This is the body-side half of the folding joint in a spraying drone's arm. Datum: joint face on the arm's axis; x outboard, y toward the pivot, mm.

- Inboard tube: 35 outside, ends at x -18.5, with 3.2 holes above and below at x -33.
- The outer half's flange, 42 high, butts at x 0.
- Its knuckle, radius 6 and 20 high over its bushes, turns 130 degrees on a vertical 6 mm screw at y 26.5. Springs under the joint pull the screw down; its head presses the knuckle through an 8 mm sleeve, 11.5 long.
- Folded, a heel on the knuckle stops against y 26.5, at x -8 to -10.
- The outer half's cheek reaches back beside this part to x -18, with its inner face at y -23. From a barrel pressed into the cheek, a sprung 7 mm pin with a 7 degree taper comes in at x -11, 5 deep. It must lift by itself as the arm shuts.
- Cables pass in a 24 mm bush.

150 N of lift acts at x 278. Spray and grit get in. 1,200 a year.

Lift bends the joint with 150 x 0.278 = 42 N m. The flange is 42 mm high and bears at its top edge, so pivot and lock pin pull with 2 kN together, about 1 kN each. Milled 6061-T6 carries that, and one solid piece keeps pivot, lock and tube in line.

Two lugs form a fork round the knuckle with 0.3 mm of play. The upper lug is bored 8 mm, so the sleeve slides through it: the springs then press knuckle on lower lug and set the friction without bending the fork.

The lock's hole leans 7 degrees, like the pin's flank, so the spring wedges the two faces shut. A 45 degree ramp before it lifts the pin. Two bosses behind the flange back up the pin's hole and the heel's stop.

The tube sits 37.5 mm deep in a 35.1 mm bore. A slit and one M3 screw clamp it, and M3 screws above and below enter its holes. Anodising resists wear from pin and bush.

The part in FreeCAD (millimetres):

```python
"""Inner hinge."""

import FreeCAD as App
import Part
from FreeCAD import Vector
import math

SLEEVE_D = 39
SLEEVE_BORE = 35.1
SLEEVE_FLAT = 20.6
CABLE_BORE = 24
EAR_W, EAR_DROP, EAR_SCREW_Z, EAR_BLEND, EAR_L, SLIT_W, SLIT_PAST = 13, 28.5, -25, 6.5, 10, 2.5, 7  # the slit runs past the ears
FLANGE_H = 42
FLANGE_Y = 20
INNER_FLANGE = 6
INNER_END, INNER_SEAT, INNER_SCREW = -56, -18, -33  # from the joint face
PIVOT_Y = 26.5
PIVOT_D = 6
KNUCKLE_R = 6
KNUCKLE_H = 18
KNUCKLE_PLAY = 0.3
BUSH_D = 8
BUSH_FLANGE = (11.8, 1)
KNUCKLE_ROOM = 8
CHEEK_Y = 23
CHEEK_PLAY = 0.3
LOCK_X, LOCK_D, LOCK_TAPER, LOCK_DEPTH, LOCK_RAMP = -11, 7, 7, 5, (6.5, 8)  # a sprung taper pin, and the ramp that it rides up
LOCK_TRAVEL = 5.5
PIN_PLAY = 0.08  # the pin slides freely though its barrel closes when pressed in
CLEAR = {3: 3.4, 4: 4.5, 5: 5.5}
UP = Vector(0, 0, 1)
DOWN = Vector(0, 0, -1)
IN = Vector(-1, 0, 0)
LEFT = Vector(0, 1, 0)


def sin(a):
    return math.sin(math.radians(a))


def cos(a):
    return math.cos(math.radians(a))


def tan(a):
    return math.tan(math.radians(a))


def polar(r, a):
    return r * cos(a), r * sin(a)


def mirrored(points):
    """The right half of an outline, bottom to top, closed by its mirror image."""
    return points + [(-x, y) for x, y in reversed(points) if x]


def block(x, y, z):
    """A box between two values on each axis."""
    return Part.makeBox(*(abs(b - a) for a, b in (x, y, z)), Vector(min(x), min(y), min(z)))


def rod(at, way, d, length):
    return Part.makeCylinder(d / 2, length, at, way)


def prism(points, start, end):
    """A polygon of (y, z) points, extruded along x from start to end."""
    corners = [Vector(start, y, z) for y, z in points]
    return Part.Face(Part.makePolygon(corners + corners[:1])).extrude(Vector(end - start, 0, 0))


def slot(a, b, r, normal):
    """The outline of a slot of radius r between the centres a and b."""
    along = (b - a).normalize()
    tip = along * r
    side = normal.cross(along) * r
    return Part.Wire([
        Part.LineSegment(a - side, b - side).toShape(),
        Part.Arc(b - side, b + tip, b + side).toShape(),
        Part.LineSegment(b + side, a + side).toShape(),
        Part.Arc(a + side, a - tip, a - side).toShape(),
    ])


def sleeve_section(x):
    """A clamping sleeve with a keel for its ears."""
    r = SLEEVE_D / 2
    reach = r + EAR_BLEND
    cy = EAR_W / 2 + EAR_BLEND
    cz = -math.sqrt(reach**2 - cy**2)
    turn = 180 - math.degrees(math.acos(cy / reach)) / 2
    half_outline = [
        (EAR_W / 2, -EAR_DROP),
        (EAR_W / 2, cz),
        (cy + EAR_BLEND * cos(turn), cz + EAR_BLEND * sin(turn)),
        (cy * r / reach, cz * r / reach),
    ]
    a, b, c, d = [Vector(x, y, z) for y, z in half_outline]
    a2, b2, c2, d2 = [Vector(x, -y, z) for y, z in half_outline]
    return Part.Face(Part.Wire([
        Part.LineSegment(a, b).toShape(),
        Part.Arc(b, c, d).toShape(),
        Part.Arc(d, Vector(x, 0, r), d2).toShape(),
        Part.Arc(d2, c2, b2).toShape(),
        Part.LineSegment(b2, a2).toShape(),
        Part.LineSegment(a2, a).toShape(),
    ]))


def sleeve(root, end, ear):
    """The sleeve from root to its mouth at end; the keel stays only at the mouth, and is a low rib behind it."""
    way = math.copysign(1, end - root)
    body = sleeve_section(root).extrude(Vector(end - root, 0, 0))
    # a ridge on top for the pin screws
    ridge = prism(mirrored([(0, 0), polar(SLEEVE_D / 2 - 0.1, 58), (4, SLEEVE_FLAT)]), root, end)
    body = body.fuse(ridge).removeSplitter()
    return body.cut(block((root, end - way * ear), (-SLEEVE_D / 2, SLEEVE_D / 2), (-EAR_DROP, -SLEEVE_FLAT)))


def socket(seat, end, ear):
    """The bore for the 35 mm tube, its lead-in and the slit."""
    way = math.copysign(1, end - seat)
    axis = Vector(way, 0, 0)
    tube = rod(Vector(seat, 0, 0), axis, SLEEVE_BORE, abs(end - seat))
    lead_in = Part.makeCone(SLEEVE_BORE / 2, SLEEVE_BORE / 2 + 0.4, 0.4, Vector(end - way * 0.4, 0, 0), axis)
    reach = ear + SLIT_PAST - SLIT_W / 2
    slit = slot(Vector(end - reach, 0, -EAR_DROP), Vector(end + reach, 0, -EAR_DROP), SLIT_W / 2, UP)
    return [tube, lead_in, Part.Face(slit).extrude(UP * (EAR_DROP / 2))]


def ear_holes(x, z, width=EAR_W):
    """Clear through the first ear, tapped through the second."""
    return [rod(Vector(x, -width / 2, z), LEFT, CLEAR[3], width / 2 - 0.6), rod(Vector(x, 0, z), LEFT, 3, width / 2)]


def pin_hole(x, way=DOWN):
    return rod(Vector(x, 0, -way.z * SLEEVE_FLAT), way, 3, 3.2)


INNER_EAR = INNER_END + EAR_L / 2
LOCK_FACE = CHEEK_Y - CHEEK_PLAY
RAMP_Y = -LOCK_FACE - 0.5
KNUCKLE_END = KNUCKLE_H / 2 + BUSH_FLANGE[1]
FORK = (-KNUCKLE_END, KNUCKLE_END + KNUCKLE_PLAY)  # the arm is pressed down on the lower lug
PIN_D = LOCK_D - PIN_PLAY
PIN_NOSE = PIN_D - 2 * LOCK_TRAVEL * tan(LOCK_TAPER)
LOCK_HOLE = LOCK_X + PIN_NOSE / 2 + LOCK_DEPTH * tan(LOCK_TAPER) - LOCK_D / 2 / cos(LOCK_TAPER)
LOCK_WAY = Vector(-sin(LOCK_TAPER), cos(LOCK_TAPER), 0)
INNER_HINGE_HOLES = [
    *(pin_hole(INNER_SCREW, way) for way in (DOWN, UP)),
    *ear_holes(INNER_EAR, EAR_SCREW_Z),
    rod(Vector(0, PIVOT_Y, FLANGE_H / 2), DOWN, BUSH_D, FLANGE_H / 2 - FORK[1]),
    rod(Vector(0, PIVOT_Y, FORK[0]), DOWN, PIVOT_D + 0.02, FLANGE_H / 2 + FORK[0]),
    rod(Vector(LOCK_HOLE, -LOCK_FACE, 0) - LOCK_WAY, LOCK_WAY, LOCK_D, LOCK_FACE - CABLE_BORE / 2 + 4),
]

half = FLANGE_H / 2
hinge = sleeve(-INNER_FLANGE, INNER_END, EAR_L)
flange = block((-INNER_FLANGE, 0), (-LOCK_FACE, PIVOT_Y + KNUCKLE_R), (-half, half))
knuckle = rod(Vector(0, PIVOT_Y, -half), UP, 2 * KNUCKLE_R, FLANGE_H)
# two bosses: the lock pin enters one, the heel lands on the other
bosses = prism([(-LOCK_FACE, -6), (-11, -15.5), (11, -15.5), (PIVOT_Y, -6), (PIVOT_Y, 6), (11, 15.5), (-11, 15.5), (-LOCK_FACE, 6)],
               INNER_SEAT, -INNER_FLANGE)
for part in (flange, knuckle, bosses):
    hinge = hinge.fuse(part).removeSplitter()

# room for the arm's knuckle, open to the front
room = block((-KNUCKLE_ROOM, KNUCKLE_R + 1), (FLANGE_Y, FLANGE_Y + 4 * KNUCKLE_R), FORK)
room = room.makeFillet(1.5, [e for e in room.Edges if e.BoundBox.XLength > 1])

# the ramp lifts the pin as the arm shuts
ramp = Part.makeLoft([
    slot(Vector(x, RAMP_Y, -LOCK_RAMP[1] / 2), Vector(x, RAMP_Y, LOCK_RAMP[1] / 2), r, Vector(1, 0, 0))
    for x, r in ((0, LOCK_RAMP[0]), (0.3 - LOCK_RAMP[0], 0.3))
], True, True)

cable = rod(Vector(0, 0, 0), IN, CABLE_BORE, -INNER_SEAT)
for tool in [room, ramp, *socket(INNER_SEAT, INNER_END, EAR_L), cable, *INNER_HINGE_HOLES]:
    hinge = hinge.cut(tool)

result = hinge.removeSplitter()
Part.show(result)
```
